A robot arm of 18 kg with 5 kg of load stands on this piece, which joins its first module to a deck or bench and lets the cables up through the middle. With the deck's face as datum and the arm's axis as centre, the deck has four M8 threads on a 132 mm circle at 45° to the axes and two 8 mm dowels on the same circle at 0° and 180°; the module's flange sits 23.2 mm up, with a spigot 104.9 mm across reaching 10 mm down, eight radial M4 threads 5.4 mm below the flange starting at 22.5°, and a 5 mm slot at 180° for a locating dowel. The joint's peak is 150 N m about any axis, a 13.5 mm wide rubber band will cover the M4 screws on a 114 mm seat, and 100 feet are needed a year.

Everything but the holes is round, so I turn the foot from 6061-T6 tube stock and drill it in a jig.

The flange is 149 mm across and 9 mm thick. An M8 cap head on the 132 mm circle reaches in to 59.5 mm radius, so the neck above is held to 58.5 mm. The worst case is 150 N m about a line through two opposite bolts: one of the other two, 132 mm apart, then pulls about 1,100 N.

The socket is 105 mm in bore and 10.5 mm deep, so the spigot's tip stays 0.5 mm off the floor and the faces butt. Its wall is 4.5 mm, which takes the M4 countersinks. These are 9.4 mm wide and just fit the 10.5 mm that the band's seat has on this piece. Each screw carries 150 / (8 × 0.0525) = 357 N when the peak twists the seam. When it tips the module instead, the farthest screw takes up to 150 / (4 × 0.0525) = 714 N. On a cone 2 mm deep and 6 mm wide in the mean that is 60 MPa, a quarter of the 240 MPa at which 6061-T6 yields, so the socket holds.

A reamed hole at 180° grips the locating dowel. The deck's dowels get 8.05 mm holes, so that the arm lifts off by hand. The 100 mm bore leaves the way free for cables.

CAD program (FreeCAD, mm):

```python
"""Foot. z = 0 is the upper face, on which the module's flange sits; the deck's face is at z = -23.2."""

import math
import FreeCAD as App
import Part
from FreeCAD import Vector

DOWN = Vector(0, 0, -1)
CLEARANCE = {2.5: 2.9, 3: 3.4, 4: 4.5, 5: 5.5, 6: 6.6, 8: 9.0, 10: 11.0, 12: 13.0}
SHOULDER_H = 89.2
LARGE_R, BRANCH_Z = 59, 66
SEAT_R, SEAT_L, SOCKET_R = 57, 10.5, 52.5
SEAM_Z, SEAM_N, SCREW = 5.4, 8, 4
DOWEL_D = 5
FOOT_D, FOOT_T, FOOT_PCD, FOOT_HOLE, FOOT_DOWEL = 149, 9, 132, 8.5, 8
FOOT_H = SHOULDER_H - BRANCH_Z


def polar(r, angle, z=0):
    return Vector(r * math.cos(math.radians(angle)), r * math.sin(math.radians(angle)), z)


def spaced(n, first=0.5):
    return [360 * (k + first) / n for k in range(n)]


def sunk(at, along, m, thickness):
    """For an ISO 10642 head, which lies 0.2 below the face."""
    r = CLEARANCE[m] / 2
    sink = 2.24 * m + 0.4
    head = Part.makeCone(sink / 2 + 1, r, sink / 2 + 1 - r, at - along, along)
    return head.fuse(Part.makeCylinder(r, thickness + 1, at, along))


def reamed(at, along, d, depth):
    return Part.makeCylinder(d / 2, depth, at, along)


def chamfered(points):
    """An outline whose corners (u, v, c) are broken by c."""
    out = []
    for k, p in enumerate(points):
        if len(p) == 2:
            out.append(p)
            continue
        for q in (points[k - 1], points[(k + 1) % len(points)]):
            share = p[2] / math.dist(p[:2], q[:2])
            out.append((p[0] + (q[0] - p[0]) * share, p[1] + (q[1] - p[1]) * share))
    return out


def turn(profile):
    """Revolves a profile of (radius, z) about the z axis."""
    points = [Vector(r, 0, z) for r, z in chamfered(profile)]
    face = Part.Face(Part.makePolygon(points + points[:1]))
    return face.revolve(Vector(0, 0, 0), Vector(0, 0, 1), 360)


def seam_screws():
    """The ring of seam screws, which the band covers. Their cones take the seam's torque: 360 N a screw in a large joint at its peak."""
    return [sunk(polar(SEAT_R, a, -SEAM_Z), polar(-1, a), SCREW, SEAT_R - SOCKET_R) for a in spaced(SEAM_N)]


def seam_dowel():
    """Between two screws a dowel, tight in the socket, clocks the seam"""
    return reamed(Vector(-SEAT_R - 1, 0, -SEAM_Z), Vector(1, 0, 0), DOWEL_D - 0.02, SEAT_R - SOCKET_R + 3)


def socket_holes():
    return seam_screws() + [seam_dowel()]


def socket_profile():
    """From the band's shoulder, over the end face, to the bottom of the bore."""
    return [(SEAT_R, -SEAT_L), (SEAT_R, 0), (SOCKET_R, 0, 0.4), (SOCKET_R, -SEAT_L)]


FOOT_PROFILE = [(50, -FOOT_H), (FOOT_D / 2, -FOOT_H, 0.5), (FOOT_D / 2, FOOT_T - FOOT_H, 1.5), (LARGE_R - 0.5, FOOT_T - FOOT_H), (LARGE_R - 0.5, -SEAT_L),
                *socket_profile(), (50, -SEAT_L)]
FOOT_BOLTS = [Part.makeCylinder(FOOT_HOLE / 2, FOOT_T + 1, polar(FOOT_PCD / 2, a, FOOT_T - FOOT_H), DOWN) for a in spaced(4)]
FOOT_DOWELS = [reamed(polar(FOOT_PCD / 2, a, FOOT_T - FOOT_H), DOWN, FOOT_DOWEL + 0.05, FOOT_T + 2) for a in (0, 180)]
holes = FOOT_BOLTS + FOOT_DOWELS + socket_holes()

result = turn(FOOT_PROFILE).cut(holes)
Part.show(result)
```
